- Two of these stand on the lower slide of a wafer probe station's XY stage, and each carries one rail of the upper axis. 120 a year.
- Origin: the slide's top face, at the middle of the rail's length; x along the rail.
- Foot: M4 screws come up through the slide at x -75, 25 and 75 and stand 6 mm proud.
- Top: a profile rail 12 wide and 195 long, with eight M3 screws at 25 pitch that reach 6.5 below it. Rail and block together are 13 high, and the upper table's underside must lie at z 35.
- A 10 mm lead screw crosses at right angles at x -10, z 8, and must never touch.
- Load: with the knob forced against its stop, 1.1 kN acts 9.5 mm off the screw's line. Rail blocks 56 apart then push or pull with 1100 × 9.5 / 56 / 2 = 93 N each.

The table's height less rail and block leaves 35 - 13 = 22 mm, so the beam is a plain bar 22 high. It is 195 long to back the rail over its whole length, and 14 wide, 1 mm more than the rail on each side.

I mill it from 6061 flat bar. The rail's seat is faced last but one, with the beam lying on its finished foot, so that the two faces are parallel. The arch is cut after that.

The arch lets the lead screw through. It is 12 wide with a round top centred on the screw, which gives 1 mm of clearance at its sides and top. Above it 8 mm of metal remains, with one rail screw's hole through it. Taken as a bridge 12 long under 93 N, that bends with 93 × 12 / 4 / 117 = 2.4 MPa. The nearest rail screw ends about 1.5 mm above the crown.

The M4 threads in the foot lie midway between rail screws. The beam is anodised black.

The model, in CadQuery:

```python
"""Rail beam."""

import cadquery as cq

UP = (0, 0, 1)
DOWN = (0, 0, -1)
RIGHT = (1, 0, 0)
PITCH = {2: 0.4, 2.5: 0.45, 3: 0.5, 4: 0.7, 5: 0.8, 6: 1, 8: 1.25}
RAIL_PITCH = 25
GUIDE_H = 13
FOOT_H = 10
FLOOR_T = 8
FLOOR_Z = FOOT_H + FLOOR_T
STAGE_Y = -50  # the middle of the travel
STAGE_RAIL_L = 195
X_SCREW_Y, SCREW_RISE = -60, 27  # each screw's axis lies SCREW_RISE over the plate that carries it
X_CARRIAGE_T = 6
BEAM_W, BEAM_H, ARCH_R, BEAM_BOLTS = 14, 22, 6, (-75, 25, 75)
X_CARRIAGE_Z = FLOOR_Z + GUIDE_H
BEAM_Z = X_CARRIAGE_Z + X_CARRIAGE_T
X_SCREW_Z = FLOOR_Z + SCREW_RISE


def tapped(body, m, depth, plane, points):
    """A blind thread, with its core hole three pitches deeper."""
    return (
        body.copyWorkplane(cq.Workplane(plane))
        .pushPoints(points)
        .hole(m, depth)
        .pushPoints(points)
        .hole(m - PITCH[m], depth + 3 * PITCH[m])
    )


def rail_holes(length):
    count = (length - 10) // RAIL_PITCH + 1
    return [((k - (count - 1) / 2) * RAIL_PITCH, 0) for k in range(count)]


beam = cq.Workplane("XY").box(STAGE_RAIL_L, BEAM_W, BEAM_H, centered=(True, True, False))

# arch over the X screw
arch = (
    cq.Workplane("XZ")
    .center(X_SCREW_Y - STAGE_Y, 0)
    .slot2D(2 * (X_SCREW_Z - BEAM_Z) + 2 * ARCH_R, 2 * ARCH_R, 90)
    .extrude(BEAM_W / 2, both=True)
)
beam = beam.cut(arch)

beam = tapped(beam, 3, 8, cq.Plane((0, 0, BEAM_H), RIGHT, UP), rail_holes(STAGE_RAIL_L))
beam = tapped(beam, 4, 8, cq.Plane((0, 0, 0), RIGHT, DOWN), [(x, 0) for x in BEAM_BOLTS])

result = beam
```
